The outboard end of a rover's wheel axle runs in a 6901 ball bearing (12 x 24 x 6 mm), and this part holds the bearing on the fork's outer leg. Call the leg's outer face zero, positive outward.

The leg is 6 mm plate with a recess 30 mm in diameter and 3 mm deep, bored in line with the other leg. A 20 mm hole goes on through it. Four M3 threads sit on a 29 mm square around the axle. The bearing lies from -3 to +3, and this is the bearing that locates the wheel sideways. A 15 mm washer and an M5 screw hold its inner ring and reach out to +8. A plastic cap with a 19.7 mm plug, 3.5 mm long, closes the outside. The plug is hollow, with a 16.5 mm bore that goes over the screw's head, and the cap is set in silicone sealant.

Expect 400 N radially and 250 N along the axle. Eight a year, in dust and rain.

Both rings of the bearing have to be trapped, and the leg's recess already stops the outer one inward. The block gives the outward stop: a 24 mm seat that ends in a shoulder at +3, with a 20 mm bore beyond it for washer, screw and the cap's plug.

A pilot of 29.96 mm fits the leg's bored recess, so the pilot sets the bearing's centre and the screws only clamp. It is 2.8 mm long in a 3 mm recess, so that the block beds on the leg's face and not on its pilot.

The block is milled from 6061-T6, 38 mm square and 10 mm thick. Pilot and seat are cut from the same side in one set-up, which keeps them concentric. The M3 heads lie in 4 mm counterbores, out of reach of stones. A thrust of 250 N outward is only 63 N a screw. The block is anodised black.

The part in build123d (millimetres):

```python
"""Axle block. Stands on the outer leg at z = 0, located by its pilot, and seats the stub axle's bearing."""

import math
from build123d import *

STUB_BEARING = (12, 24, 6)
BLOCK = 38
BLOCK_H = 10
BLOCK_PITCH = 29
BLOCK_BORE = 20
BLOCK_PILOT, BLOCK_PILOT_H = 30, 3
TIGHT = 0.02
CLEAR = {3: 3.4, 4: 4.5, 5: 5.5, 6: 6.6, 8: 9}  # ISO 273, medium
DOWN = (Align.CENTER, Align.CENTER, Align.MAX)
CUT = Mode.SUBTRACT


def polar(r, angle):
    return r * math.cos(math.radians(angle)), r * math.sin(math.radians(angle))


def circle_of(pcd, count, first=0, centre=(0, 0)):
    """The points of a bolt circle."""
    return [(centre[0] + x, centre[1] + y) for x, y in (polar(pcd / 2, first + 360 * k / count) for k in range(count))]


def square_of(pitch, centre=(0, 0)):
    return circle_of(pitch * math.sqrt(2), 4, 45, centre)


def holes(points, d, top=None, depth=None, plane=Plane.XY):
    """Holes square to the plane: right through, or from the height top downward."""
    with Locations(*[plane * Pos(x, y, top or 0) for x, y in points]):
        if depth is None:
            Cylinder(d / 2, 1000, mode=CUT)
        else:
            Cylinder(d / 2, depth, align=DOWN, mode=CUT)


BLOCK_SEAT = 6

with BuildPart() as axle_block:
    with BuildSketch():
        RectangleRounded(BLOCK, BLOCK, 3)
    extrude(amount=BLOCK_H)
    Cylinder(BLOCK_PILOT / 2 - 0.02, BLOCK_PILOT_H - 0.2, align=DOWN)
    holes([(0, 0)], BLOCK_BORE)
    holes([(0, 0)], STUB_BEARING[1] - TIGHT, STUB_BEARING[2] - BLOCK_PILOT_H, STUB_BEARING[2])
    holes(square_of(BLOCK_PITCH), CLEAR[3])
    holes(square_of(BLOCK_PITCH), 6, BLOCK_H, BLOCK_H - BLOCK_SEAT)

result = axle_block.part
```
